A laboratory clamp grips glass tubes between two hinged jaws. This jaw is fixed to the clamp's arm. Measure from the pivot axis: "ahead" is toward the glass, "out" is away from the other jaw.

- Arm: 6 mm stainless bar, parallel to the jaw, axis 8.8 mm out; it starts 14 mm ahead and runs back.
- Other jaw: 10.5 mm wide at the pivot, swinging on a rivet stepped from 3.5 to 2.5 mm.
- Closing bolt: M4, 25 mm ahead, with a 4.3 mm square neck that must not turn. A 6 mm spring round it seats 11 mm out.
- Cork pad: 23 mm wide, folded to 128°, legs 12 mm; the crest of its back is 63.6 mm ahead and 14.6 mm out.
- The bolt pulls 375 N; the glass pushes back with 148 N at the pad.
- Wiped with water and ethanol.
- 40,000 a year.

Bending decides the section: 148 N acts 38.5 mm beyond the bolt, or 5700 N·mm. A channel pressed from 1.5 mm stainless 304 carries it. At the bolt hole it is 14 mm wide and 8.3 mm deep, and sees about 130 MPa.

Inside, the channel is 11 mm wide, which leaves the other jaw 0.25 mm a side. Its walls deepen into rounded ears at the pivot, with holes of 3.7 and 2.7 mm for the stepped rivet.

The floor lies 11 mm out. A 4 mm slot, open at the heel, lets the 6 mm arm nest in it from inside; the arm is welded through the slot, which also lines it up. A 4.2 mm square hole grips the bolt's neck and keeps it from turning. It stays 1.9 mm clear of the bends.

The tip widens to 24 mm to back the pad. Two beads, 0.6 mm high, run across its fold and stiffen it.

CAD program (CadQuery, mm):

```python
"""Fixed jaw."""

from math import cos, radians, sin
import cadquery as cq

sheet, floor_depth, ear_r, heel_x = 1.5, 11, 5.5, 5.5
arm_from, arm_slot = -14, 4  # the arm nests in a slot of the fixed jaw's floor, up to its end, and is welded through it
fixed_w, fixed_r = 14, 3
rivet_d, rivet_tail_d, rivet_play = 3.5, 2.5, 0.2  # its shoulder keeps the ears apart while the tail is set
tip_w, tip_front, tip_rear, tip_bend, tip_r = 24, 15.5, 13.5, 52, 5
bead_y, bead_r, bead_h, bead_len = 7, 2.3, 0.6, 8
fixed_tip = cq.Location((-63.5, 0, 16.7), (0, 1, 0), 3)
fixed_edge = [(-44, 6, 10), (-7, 2.5, 2), (-4, -ear_r, 5), (heel_x, -ear_r, 5), (heel_x, 8, 4), (heel_x - 2, 14, 0)]  # the walls from the side: x, z, radius
bolt_x = -25
square = 4.3
square_r = 0.6
square_fit = 0.1


def vee(depth, front, rear):
    """Ends and crest of a jaw's V, depth under its outer face."""
    lean = radians(tip_bend / 2)
    return [(-front * cos(lean) + depth * sin(lean), -front * sin(lean) - depth * cos(lean)), (0, -depth / cos(lean)),
            (rear * cos(lean) - depth * sin(lean), -rear * sin(lean) - depth * cos(lean))]


def jaw_form(depth):
    """All that lies depth or more under a jaw's outer face: a V with two beads, and a channel that runs out into it."""
    front, crest, rear = vee(depth, 30, 100)
    plate = (
        cq.Workplane("XZ")
        .polyline([rear, crest, front, (front[0], -60), (rear[0], -60)])
        .close()
        .extrude(tip_w, both=True)
        .edges("|Y and >Z")
        .fillet(tip_r - depth)
    )
    line = cq.Wire.makePolygon(
        [cq.Vector(x, 0, z) for x, z in vee(bead_r - bead_h, bead_len, bead_len - 2)]
    ).fillet(tip_r - bead_r + bead_h)
    bead = round_bar(line, bead_r - depth)
    for y in (bead_y, -bead_y):
        plate = plate.union(bead.translate((0, y, 0)))

    channel = (
        cq.Workplane("XY", origin=(-64, 0, floor_depth + sheet - 50))
        .box(80, fixed_w - 2 * depth, 50 - depth, centered=(False, True, False))
        .edges("|X and >Z")
        .fillet(fixed_r - depth)
    )
    return cq.Workplane(obj=plate.val().moved(fixed_tip)).union(channel)


def round_bar(path, r):
    """A round bar along a path, with a half ball on each end."""
    bar = cq.Workplane(cq.Plane(path.positionAt(0), (0, 1, 0), path.tangentAt(0))).circle(r).sweep(path)
    for end in (0, 1):
        outward = path.tangentAt(end) * (2 * end - 1)
        ball = cq.Workplane(cq.Plane(path.positionAt(end), (0, 1, 0), outward)).sphere(r, angle1=0, angle2=90)
        bar = bar.union(ball)
    return bar


def jaw():
    """A pressed jaw with its outer face up, trimmed from above and from the side."""
    front, _, rear = ((fixed_tip * cq.Location((x, 0, z))).toTuple()[0] for x, z in vee(sheet / 2, tip_front, tip_rear))

    half = [(front[0], tip_w / 2), (rear[0], tip_w / 2), (rear[0], fixed_w / 2), (2 * heel_x, fixed_w / 2)]
    outline = [(x, -y) for x, y in half] + half[::-1]
    plan = cq.Sketch().polygon(outline + outline[:1]).vertices("not >X").fillet(1.5)

    profile = [(0, 25), (front[0] - 1, 25), (front[0] - 1, front[2] - 5), (rear[0] + 1, rear[2] - 2)]
    profile += [corner[:2] for corner in fixed_edge]
    side = cq.Sketch().polygon(profile + profile[:1])
    for x, z, r in fixed_edge[:-1]:
        side = side.reset().vertices(cq.selectors.NearestToPointSelector((x, z, 0))).fillet(r)
    side.reset()

    body = (
        jaw_form(0)
        .cut(jaw_form(sheet))
        .intersect(cq.Workplane("XY").placeSketch(plan.reset()).extrude(40, both=True))
        .intersect(cq.Workplane("XZ").placeSketch(side).extrude(tip_w, both=True))
    )
    # pivot holes in the walls at -y and +y
    for plane, d in (("XZ", rivet_tail_d + rivet_play), ("ZX", rivet_d + rivet_play)):
        body = body.cut(cq.Workplane(plane).circle(d / 2).extrude(fixed_w))
    return body


bolt_hole = (
    cq.Workplane("XY", origin=(bolt_x, 0, 0))
    .rect(square - square_fit, square - square_fit)
    .extrude(20)
    .edges("|Z")
    .fillet(square_r)
)
arm_hole = cq.Workplane("XY").slot2D(-2 * arm_from + arm_slot, arm_slot).extrude(20)

result = jaw().cut(bolt_hole).cut(arm_hole)
```
